Needed 12,000 times a year: the hinge end of a drone's folding rotor arm. Take the upright pivot as datum, x along the arm and y toward the side it folds to. The pivot is a steel bush 7.95 mm across, between cheeks 33.2 mm apart, in a hollow of 16 mm radius round the pivot. The arm is a 30 x 28 mm carbon tube on y = -9 mm, starting at x = 22.5 mm.

Open, the root lies in a fixed half plug on the other side of the tube's axis, hollowed to a radius of 17.55 mm, and a lock sleeve closes over both. The sleeve needs a thread 44.4 mm over the crests, 5 mm pitch, three turns from x = 37 mm, a 4 degree cone ending at x = 30 mm with a radius of about 22.6 mm, and a 10 degree cone from x = 62 to 70 mm, starting at 20.2 mm radius. Folded by 105 degrees, the arm stops on a face at y = 17 mm. Two 4 mm leads and a 2 mm one pass through and must survive folding. The rotor lifts 118 N at x = 460 mm.

The root must hold a tube, turn, lock and pass cables, so I mould it in PA6-GF30 and bore the socket and pivot afterwards.

The tube sits 47.5 mm deep. At peak thrust the moment in mid-socket is 118 N x 0.414 m = 49 N m, which presses with 6 x 49,000 / (30 x 47.5 x 47.5) = 4.3 MPa. The tube is bonded, and a 3 mm dowel enters through the thick side only, so nothing crosses the bore where the leads run.

The half plug with its thread and cones is on the folding side, so the arm swings sideways out of its fixed mate. The barrel is 31 mm across. Its 14 mm hub stands slightly proud, so only that rubs on the cheeks, with 0.25 mm at each. Inside, the leads bend round a smooth 23 mm drum as the arm folds. A flat on the flank meets the stop face. The barrel is cored to a 4 mm web to keep the walls even.

The model, in CadQuery:

```python
"""Arm root."""

import math
import cadquery as cq

DRAFT = 1.0  # degrees, on moulded walls
LEAD_IN = 0.5
ARM_OFFSET = 9
OUTER_D = 30
BUTTRESS_GAP = 17
BARREL_R = 15.5
BARREL_Z = 16
THRUST_Z = 16.35
HUB_D = 14
NECK_START, NECK_END, ROOT_START, ROOT_SEAT, SHELL_END = 4, 23, 21, 22.5, 70
STOP_XS, BARREL_ARC = (14, 22), (60, -30)  # the flat of the root's flank that lies on the stop face, folded; where the barrel runs into the neck
ROOT_R = 17.5
SHELL_R = 20.2
SPLIT_GAP = 0.3
CONE_L = 8
CONE_ANGLE = 10
BASE_R, BASE_CONE, BASE_ANGLE, ROOT_COLLAR_X = 22.9, (25, 30), 4, 27  # a second cone, under the sleeve's mouth
THREAD_D, THREAD_PITCH, THREAD_START, THREAD_TURNS, THREAD_CREST, THREAD_ANGLE = 44.4, 5, 37, 3, 1.2, 60
GLUE_GAP = 0.15
PIN_HOLE_D = 3.1
ROOT_PIN_X = 34
PASSAGE_R, PASSAGE_BACK_Y = 13.2, 13.5  # cable way through the root
DRUM_D, DRUM_OFFSET, DRUM_ANGLE = 23, 4.2, 115  # the leads wind onto this drum as the arm folds; it runs smoothly into the barrel
DRUM_CORING = ((0.3, 7.6), (0.3, 12.4), (-5, 12.2), (-9.2, 8.6), (-11.1, 3.6), (-10, -0.8), (-7.6, -3.8), (-5.4, -2.8), (-6.2, 1.6), (-4, 5.4))
ROOT_CORING, ROOT_WEB, ROOT_WALL = ((2.5, 12.4), (2.5, 8.5), (9, 0), (19.2, 0), (19.2, 14.4), (14.5, 14.4), (7.5, 10.6)), 4, 2.6
BUSH_D = 8
FAR = 400  # beyond any piece
TUBE_AXIS = cq.Location(cq.Plane((0, -ARM_OFFSET, 0), (0, 0, 1), (1, 0, 0)))  # z along an outer tube, in its arm's frame


def tan(degrees):
    return math.tan(math.radians(degrees))


def polar(radius, degrees):
    return radius * math.cos(math.radians(degrees)), radius * math.sin(math.radians(degrees))


def outline(corners, radius):
    """A polygon through (x, y) with rounded corners."""
    return cq.Sketch().polygon([*corners, corners[0]]).vertices().fillet(radius)


def turned(*corners):
    """A solid of revolution about the outer tube's axis through (radius, x)."""
    return (
        cq.Workplane("XZ", origin=(0, -ARM_OFFSET, 0))
        .polyline([(x, r) for r, x in corners])
        .close()
        .revolve(360, (0, 0, 0), (1, 0, 0))
    )


def half_turn(root, outer, crest, pitch):
    """Half a turn of a right-hand thread about Z, from +X at z = 0; root and outer are radii."""
    inner = root - 0.3
    foot = crest / 2 + (outer - inner) * tan(THREAD_ANGLE / 2)
    return (
        cq.Workplane("XZ")
        .polyline([(inner, -foot), (outer, -crest / 2), (outer, crest / 2), (inner, foot)])
        .close()
        .sweep(cq.Wire.makeHelix(pitch, pitch / 2, inner), isFrenet=True)
    )


def base_cone_r(x):
    return BASE_R - (x - BASE_CONE[0]) * tan(BASE_ANGLE)


def root_side(plug):
    """The root's half of a plug, short of the split by half the gap."""
    keep = cq.Workplane("XY").box(FAR, FAR, FAR, centered=(True, False, True))
    return plug.intersect(keep.translate((0, SPLIT_GAP / 2 - ARM_OFFSET, 0)))


def turned_seam_down(*corners):
    """A turned solid with its seam on the side that the split removes."""
    return turned(*corners).rotate((0, -ARM_OFFSET, 0), (1, -ARM_OFFSET, 0), 90)


def threaded_half(start):
    """The root's half of the threaded, cone-tipped plug that the sleeve closes over."""
    tip = SHELL_R - CONE_L * tan(CONE_ANGLE)
    plug = turned_seam_down((0, start), (SHELL_R, start), (SHELL_R, SHELL_END - CONE_L), (tip, SHELL_END), (0, SHELL_END))
    ridge = half_turn(SHELL_R, THREAD_D / 2, THREAD_CREST, THREAD_PITCH).val()
    for turn in range(THREAD_TURNS):
        place = cq.Location((0, 0, THREAD_START + (turn + 0.5) * THREAD_PITCH), (0, 0, 1), 180)
        plug = plug.union(cq.Workplane(obj=ridge.moved(TUBE_AXIS * place)))
    return root_side(plug)


def base_half(start):
    """Half of that plug's thicker base. With a cone at each end, the sleeve takes the bending as a couple, and the pivot takes none."""
    far = BASE_CONE[1]
    return root_side(
        turned_seam_down(
            (0, start),
            (base_cone_r(start), start),
            (base_cone_r(far), far),
            (SHELL_R - LEAD_IN, far + LEAD_IN),
            (0, far + LEAD_IN),
        )
    )


def root_passages():
    """The cable way, as two cores leave it that meet at the drum: from the tube's side, and from the back."""
    (x, y), inboard = polar(DRUM_OFFSET, DRUM_ANGLE), -ARM_OFFSET - PASSAGE_R
    slot_d = DRUM_D - 2 * y
    # on this side the drum runs out into the pivot's hub
    hub_side = (
        cq.Workplane("XY", origin=(x, 0, -BARREL_Z))
        .slot2D(2 * abs(x) + slot_d, slot_d)
        .extrude(2 * BARREL_Z)
    )
    front = turned((0, x), (PASSAGE_R, x), (PASSAGE_R + ROOT_SEAT * tan(DRAFT), ROOT_SEAT), (0, ROOT_SEAT)).cut(hub_side)

    half_width = PASSAGE_R - 0.2
    mouth = outline(
        (
            (inboard, -half_width),
            (PASSAGE_BACK_Y, -half_width),
            (PASSAGE_BACK_Y, half_width),
            (inboard, half_width),
        ),
        3,
    )
    drum = cq.Workplane("XY", origin=(x, y, -BARREL_Z)).circle(DRUM_D / 2).extrude(2 * BARREL_Z)
    back = (
        cq.Workplane("YZ", origin=(x, 0, 0))
        .placeSketch(mouth)
        .extrude(-BARREL_R - 1 - x, taper=-DRAFT)
        .cut(drum)
    )
    return front, back


def root_bore():
    """The outer tube's socket."""
    r = (OUTER_D + GLUE_GAP) / 2
    return turned((0, ROOT_SEAT), (r, ROOT_SEAT), (r, SHELL_END - LEAD_IN), (r + LEAD_IN / 2, SHELL_END), (0, SHELL_END))


def root_moulding():
    """The arm root before its socket and pivot are cut."""
    knee, toe = ((x, BUTTRESS_GAP) for x in STOP_XS)
    flank, chin = (polar(BARREL_R, angle) for angle in BARREL_ARC)

    neck = turned(
        (0, NECK_START),
        (ROOT_R - 1.5, NECK_START),
        (ROOT_R - 0.2, NECK_START + 3),
        (ROOT_R - 0.2, NECK_END),
        (0, NECK_END),
    ).intersect(cq.Workplane("XY").box(FAR, FAR, 2 * BARREL_Z))

    passage_wall = cq.Workplane("YZ", origin=(0, -ARM_OFFSET, 0)).circle(PASSAGE_R + ROOT_WALL).extrude(ROOT_SEAT)
    drum_coring = (
        cq.Workplane("XY", origin=(0, 0, THRUST_Z))
        .placeSketch(outline(DRUM_CORING, 1))
        .extrude(ROOT_WEB / 2 - THRUST_Z, taper=DRAFT)
    )
    coring = (
        cq.Workplane("XY", origin=(0, 0, BARREL_Z))
        .placeSketch(outline(ROOT_CORING, 1))
        .extrude(ROOT_WEB / 2 - BARREL_Z, taper=DRAFT)
        .cut(passage_wall)
        .union(drum_coring)
        .mirror("XY", union=True)
    )

    plan = (
        cq.Sketch()
        .segment(chin, (toe[0], chin[1]))
        .segment((toe[0], chin[1]), toe)
        .segment(toe, knee)
        .segment(knee, flank)
        .arc(flank, (-BARREL_R, 0), chin)
        .assemble()
        .vertices(cq.selectors.NearestToPointSelector((*flank, 0)))
        .fillet(ROOT_WALL)
    )
    hub = cq.Workplane("XY", origin=(0, 0, -THRUST_Z)).circle(HUB_D / 2).extrude(2 * THRUST_Z)
    shell = turned(
        (0, ROOT_START + 1),
        (ROOT_R - 2, ROOT_START + 1),
        (ROOT_R, ROOT_START + 1.5),
        (ROOT_R, SHELL_END),
        (0, SHELL_END),
    )
    front, back = root_passages()
    return (
        cq.Workplane("XY")
        .placeSketch(plan)
        .extrude(BARREL_Z, taper=DRAFT)
        .mirror("XY", union=True)
        .union(hub)
        .union(neck)
        .union(threaded_half(ROOT_START))
        .union(base_half(ROOT_COLLAR_X))
        .union(shell)
        .cut(front)
        .cut(back)
        .cut(coring)
    )


def make_arm_root():
    bush_hole = cq.Workplane("XY", origin=(0, 0, -FAR / 2)).circle(BUSH_D / 2).extrude(FAR)
    pin_hole = cq.Workplane("XZ", origin=(ROOT_PIN_X, -ARM_OFFSET, 0)).circle(PIN_HOLE_D / 2).extrude(-OUTER_D)
    return root_moulding().cut(root_bore()).cut(bush_hole).cut(pin_hole)


result = make_arm_root()
```
